Two of these blades, side by side, bridge the two fixed contacts of one pole. The pair carries 630 A; aim for 3.5 A/mm².

Measure from the pole's centre plane, and upward from the carrier's floor on which the blade stands:
- The carrier's window is 20.2 mm high, and the carrier ends 15 mm out where the fixed contacts enter.
- A key 4 mm thick stands 1.8 mm out of the floor at the centre, and must hold the blade lengthwise.
- A leaf spring presses up to 45 N on each end, 27 to 31 mm out and centred 14.5 mm up.
- A phase's fixed contact is 8 mm thick and starts 17 mm out. Its edge, bevelled over 6 mm, is 30 mm up at OFF and 5 mm up at ON.
- Steel arc plates fork round the blades from 28 mm out. The notch between their legs is 24 mm wide and ends 38.5 mm out.

I want 10 mm of gap at OFF and 7 mm of flat overlap at ON. The arc must not burn the faces that carry the current. Fault current is 50 kA prospective, cleared by fuses. Make 16,000 a year for 3,000 operations.

The main faces and the arc get separate places on the blade. At ON the fixed contact's flat begins 5 + 6 = 11 mm up, so a land that ends at 18 mm gives the 7 mm overlap. At each end a horn 5 mm long rises to 20 mm. It touches first and parts last, 5 mm of travel after the land, and so takes the arc. Its tip leaves the 10 mm gap.

The blade is 72 mm long, which keeps the horns 2.5 mm from the arc plates. The middle also rises to 20 mm to fill the window, but drops to the land by 13 mm, inside the carrier.

At 5 mm thick, the smallest section is 18 x 5 mm, at the lands and above the central notch. Two blades carry 630/180 = 3.5 A/mm². The notch is 4.4 mm wide and 2 mm deep for the key.

Under fault the currents in both blades run the same way and pull them together onto the fixed contacts.

It is blanked from hard copper strip, with the rounded side of the cut toward the fixed contact, then silvered.

The part in build123d (millimetres):

```python
"""Moving contact. A horn at each end makes first and breaks last, inside the arc chute, and keeps the arc off the land beside it. The notch takes the keeper.
X runs out from the pole's centre plane, Y up from the carrier's floor, and Z through the thickness, away from the fixed contact."""

from build123d import *

PLAY = 0.2  # a side, round the keeper in its notch
HORN_H, HORN_L, LAND_Y = 2, 5, 11  # the blade's middle shoulder ends inside the carrier
BLADE_T, BLADE_H, BLADE_L, BLADE_R = 5, 20, 72, 2
KEEPER_T = 4
KEEPER_NOTCH = 2


def outline(*corners, r=0):
    with BuildSketch() as sketch:
        with BuildLine():
            Polyline(*corners, close=True)
        make_face()
        if r:
            fillet(sketch.vertices(), r)
    return sketch.sketch


def both_sides(half):
    """A line that is symmetric about X = 0, from its right half."""
    return [(-x, y) for x, y in reversed(half)] + half


end, horn, land = BLADE_L / 2, BLADE_L / 2 - HORN_L, BLADE_H - HORN_H
half = [(LAND_Y, BLADE_H), (LAND_Y + HORN_H, land), (horn - HORN_H, land), (horn, BLADE_H), (end, BLADE_H), (end, 0)]
with BuildPart() as blade:
    with BuildSketch():
        add(outline(*both_sides(half), r=BLADE_R))
        Rectangle(KEEPER_T + 2 * PLAY, 2 * KEEPER_NOTCH, mode=Mode.SUBTRACT)
    extrude(amount=BLADE_T)

result = blade.part
```
